Needed: 400 shafts a year for the back of a wooden pull toy, each joining two wheels and turning with them in a hole through the body. The body is 35 mm thick. The wheels are 19 mm thick, stand 1 mm off it on either side and are glued on; all holes are drilled to suit. A child leaning on the toy can put 200 N on this shaft, with up to 150 N of it on one wheel. Rooms may be dry or damp.

Bending at the body's faces decides the size. The harder-pressed wheel pushes up with 150 N at the middle of its tread, 10.5 mm outside the body, which makes 1,575 N mm. A 6 mm dowel has 21 mm³ to resist it and sees 75 MPa, where oak breaks near 100. With 5 mm it would be 128 MPa and break. The margin at 6 mm is modest, so the first lot should be load-tested.

Stock oak dowel needs only sawing. The length is 35 + 2 × (1 + 19) = 75 mm, so the ends finish flush with the wheels and nothing sticks out. There is no shoulder, groove or pin, since the glued wheels keep the shaft in place.

The model, in OpenSCAD:

```openscad
// Rear axle.

$fn = 96;

WHEEL_T = 19;
WHEEL_GAP = 1;
REAR_AXLE_D = 6;
BODY_T = 35;
WIDTH = BODY_T + 2 * (WHEEL_GAP + WHEEL_T);

module axle() {
    cylinder(h = WIDTH, d = REAR_AXLE_D, center = true);
}

axle();
```
